- Keeps water thrown up by a delivery robot's front castors off its power board, and holds down the front of the 8 kg battery drawer behind the board.
- Datum: the board's centre, on top of the bottom plate; x across, y rearward.
- Board: 108 × 96 mm, on spacers 8 mm long. Their M3 studs pass through this part into the plate at (±48, ±43).
- Drawer: slides in from the rear. Two upright prongs, 1.5 thick and 10 high, point forward at x ±76.3, centred 17 above the plate. They keep their full height to y 51 and end at y 47. The rest of the drawer starts at y 56.5.
- Castor wells: radius 62 about (±121, 10).
- Side frames: inner faces at x ±85.
- Wet indoor floors; water that gets in must run out.
- 1,000 a year.

One sheet can do both jobs. I take 1.5 mm DC01, laser cut, bent and powder coated, as a tray with two sides and a back wall. The front stays open, so water drains there.

The sides stand 115 mm apart outside. That leaves 2 mm to the board's edges and 1.5 mm to the castor wells. They are 45 mm high, about 34 above the board.

The back wall lies at y 53 to 54.5, where the prongs still have their full height. It widens to 168 mm above the floor, which leaves 1 mm to each side frame. Two slots of 3 × 10.8 mm take the prongs with 0.4 mm of play above and below.

The drawer's lift acts in the plane of this wall. Half its weight, 39 N, on one prong 23 mm beyond the bent part gives 897 N mm. On a section 22 mm high that is only 7 MPa, so the wings need no flange.

CAD program (CadQuery, mm):

```python
"""Splash guard. Stands between the front castors and the power board, and drains at the front; its back wall holds the battery's tray down.
The origin is on the floor under the robot's middle; the board's centre, on top of the bottom plate, is at (0, -180, 54)."""

import math
import cadquery as cq

PLATE_Z, PLATE_T = 50, 4
CLEAR = {3: 3.4, 4: 4.5, 5: 5.5, 6: 6.6}  # clearance holes
BOTH = (-1, 1)
PLATE_TOP = PLATE_Z + PLATE_T
BATTERY_W = 150
BATTERY_T = 1.5
DRAWER_X = BATTERY_W / 2 + 0.5 + BATTERY_T
PRONG_Z = 71
PRONG_H = 10
GUARD_X, GUARD_H, GUARD_ENDS, GUARD_BACK = 57.5, 45, (-232, -125.5), (168, 22)  # the last: width and height of the back wall's wide part
POWER_BOARD = dict(at=(0, -180), pitch=(96, 86))


def flange(corner, out, to, width, leg, t):
    """A leg bent off a sheet's edge. corner: where the outer faces would meet; the sheet runs `out` toward it, and the leg runs on `to`."""
    outer = 2 * t
    outer_mid = outer - outer * math.sqrt(0.5)
    inner_mid = outer - (outer - t) * math.sqrt(0.5)
    out, to = cq.Vector(*out), cq.Vector(*to)
    return (
        cq.Workplane(cq.Plane(origin=corner, xDir=out * -1, normal=to.cross(out)))
        .moveTo(t, outer)
        .lineTo(t, leg)
        .lineTo(0, leg)
        .lineTo(0, outer)
        .threePointArc((outer_mid, outer_mid), (outer, 0))
        .lineTo(outer, t)
        .threePointArc((inner_mid, inner_mid), (t, outer))
        .close()
        .extrude(width / 2, both=True)
    )


t, x, (front, back) = BATTERY_T, GUARD_X, GUARD_ENDS

guard = cq.Workplane("XY", origin=(0, front, PLATE_TOP)).box(
    2 * (x - 2 * t), back - 2 * t - front, t, centered=(True, False, False)
)

# side walls
for s in BOTH:
    side = flange((s * x, (front + back - 3 * t) / 2, PLATE_TOP), (s, 0, 0), (0, 0, 1), back - 3 * t - front, GUARD_H, t)
    guard = guard.union(side.faces(">Z").edges("|X").fillet(5))

# back wall, with its wide part
guard = guard.union(flange((0, back, PLATE_TOP), (0, 1, 0), (0, 0, 1), 2 * (x - 3 * t), PRONG_Z - PLATE_TOP, t))
wide = cq.Workplane("XZ", origin=(0, back, PRONG_Z)).rect(*GUARD_BACK).extrude(t).edges("|Y").fillet(3)
guard = guard.union(wide)

# slots for the tray's prongs
slots = (
    cq.Workplane("XZ", origin=(0, back, PRONG_Z))
    .pushPoints([(s * (DRAWER_X - t / 2), 0) for s in BOTH])
    .rect(t + 1.5, PRONG_H + 0.8)
    .extrude(6, both=True)
    .edges("|Y")
    .fillet(0.3)
)
guard = guard.cut(slots)

# the board's screws
screws = (
    cq.Workplane("XY", origin=(*POWER_BOARD["at"], PLATE_TOP))
    .rarray(*POWER_BOARD["pitch"], 2, 2)
    .circle(CLEAR[3] / 2)
    .extrude(6, both=True)
)
guard = guard.cut(screws)

result = guard
```
